A walking robot has a ducted fan at each toe that blows straight down between two sole rails. This part ties the fan's two supports to the rails. Heights are above the floor, and the datum is the fan's axis.

- Rails: tubes 12 mm across, running fore and aft, centred 45 mm each side at a height of 6 mm. M3 screws cross them at ±12 mm fore and aft and end 33 mm from the middle.
- Fan supports: one in front and one behind, centred at 43 mm. Each is 9 mm thick and 20 mm wide, stands at a height of 16 mm, and has a cross hole for an M3 × 30 screw at 22.5 mm.
- Jet: 70 mm across. It should meet as little as possible.
- The part must slide in between the rails from the toe end and must not touch the floor.
- Thrust is 21 N upward. Four are needed each year.

The jet asks for a ring. Its bore is 74 mm, 2 mm clear of the jet all round, except at two flat lands 65 mm apart beside the rails. The lands are there because the brass inserts for the rail screws need the depth; they reach 2.5 mm into the jet.

The ring is 95 mm across and 14 mm high, and its underside is 2 mm off the floor. Its sides are cut to 88 mm, with round saddles for the rails. Below the rails' centres the saddles are cut away.

In front and behind, a pair of ears stands up round a 20.4 mm gap. A support drops into the gap and rests on the ring. One M3 screw goes through both ears and the support into an insert. The flat foot keeps the support from tipping about that screw.

The 21 N of thrust is small for four M3 screws. Sintered PA12, lying flat, makes saddles, ears and lands in one piece without tooling.

The model, in build123d:

```python
"""Toe ring. Origin on the fan's axis, at the ankle's height, which is 100 mm above the floor."""

from build123d import *

ANKLE_HEIGHT = 100
CLEAR = {2: 2.4, 2.5: 2.9, 3: 3.4, 4: 4.5, 5: 5.5}
KNURL = 1  # a heat-set insert is this much wider than its thread
SOLE_UNDER = -98
RAIL_D = 12
RAIL_Y = 45
RAIL_Z = RAIL_D / 2 - ANKLE_HEIGHT
RING_SCREW_X = 12
RING_OD, RING_ID, RING_TOP = 95, 74, -84
RING_FLATS, RING_LANDS = 88, 65  # across the rails, outside and inside
FAN_POST_R = 43
FAN_POST_T = 9
FAN_POST_W = 20
EAR_W = 30
EAR_PIN_Z = -77.5
EAR_PLAY = 0.2
HERE = Location()
CENTRE = [(0, 0)]
SIDES = (1, -1)
UP = (Align.CENTER, Align.CENTER, Align.MIN)
SIDE_VIEW = Plane.XZ


def facing(origin, z, y):
    """The place at origin whose own z and y point these ways."""
    return Location(Plane(origin, x_dir=Vector(y).cross(Vector(z)), z_dir=z))


FORWARD = facing((0, 0, 0), (1, 0, 0), (0, 0, 1))
SIDEWAYS = {s: facing((0, 0, 0), (0, s, 0), (0, 0, 1)) for s in SIDES}
OVER = Rot(180, 0, 0)


def rail_screws(xs):
    """Places on the rails' axes, facing outward."""
    return [Pos(x, s * RAIL_Y, RAIL_Z) * SIDEWAYS[s] for s in SIDES for x in xs]


def boss(place, d, z0, z1, points=CENTRE, mode=Mode.ADD):
    """Round bosses along the z of a place."""
    with Locations(*[place * Pos(x, y, z0) for x, y in points]):
        Cylinder(d / 2, z1 - z0, align=UP, mode=mode)


def bore(place, d, z0, z1, points=CENTRE):
    boss(place, d, z0, z1, points, Mode.SUBTRACT)


def insert_hole(place, thread, top, length, points=CENTRE, beyond=2.5):
    """The seat of a heat-set insert, with room under it for the screw's tip."""
    bore(place, thread + KNURL, top - length, top, points)
    if beyond:
        bore(place, CLEAR[thread] - 0.2, top - length - beyond, top, points)


def slab(xs, ys, zs, mode=Mode.ADD, place=HERE):
    with Locations(place * Pos(*(sum(span) / 2 for span in (xs, ys, zs)))):
        Box(*(abs(b - a) for a, b in (xs, ys, zs)), mode=mode)


def both(half):
    return -half, half


def rail_saddles(xs):
    """Seats for both rails, with inserts for their screws."""
    for s in SIDES:
        bore(Pos(0, s * RAIL_Y, RAIL_Z) * FORWARD, RAIL_D, *both(RING_OD))
    for screw in rail_screws(xs):
        insert_hole(screw, 3, -RAIL_D / 2 - 0.5, 6)
        bore(screw, 3 + KNURL, -RAIL_D / 2 - 0.5, 0)


with BuildPart() as ring:
    boss(HERE, RING_OD, SOLE_UNDER, RING_TOP)
    fillet(ring.edges().filter_by(GeomType.CIRCLE), 1.5)
    slab(both(RING_OD), both(RING_FLATS / 2), (SOLE_UNDER, RING_TOP), Mode.INTERSECT)
    for s in SIDES:
        with BuildSketch(SIDE_VIEW), Locations((s * FAN_POST_R, EAR_PIN_Z)):
            Circle(FAN_POST_T / 2)
            Rectangle(FAN_POST_T, EAR_PIN_Z - SOLE_UNDER, align=(Align.CENTER, Align.MAX))
        extrude(amount=EAR_W / 2, both=True)
    slab(both(RING_OD), both(FAN_POST_W / 2 + EAR_PLAY), (RING_TOP, 0), Mode.SUBTRACT)
    with BuildSketch(Plane.XY.offset(SOLE_UNDER)):  # wider than the jet, but for the lands of the rails' inserts
        Circle(RING_ID / 2)
        Rectangle(RING_ID, RING_LANDS, mode=Mode.INTERSECT)
    extrude(amount=RING_TOP - SOLE_UNDER, mode=Mode.SUBTRACT)
    for s in SIDES:
        slab(both(RING_OD), (s * (RAIL_Y - RAIL_D / 2 + 1), s * RAIL_Y), (SOLE_UNDER, RAIL_Z), Mode.SUBTRACT)
    rail_saddles(both(RING_SCREW_X))
    for turn in (0, 180):
        pin = Rot(0, 0, turn) * Pos(FAN_POST_R, 0, EAR_PIN_Z) * SIDEWAYS[1]
        bore(pin, CLEAR[3], *both(EAR_W / 2))
        insert_hole(pin * OVER, 3, EAR_W / 2, 4, beyond=0)

result = ring.part
```
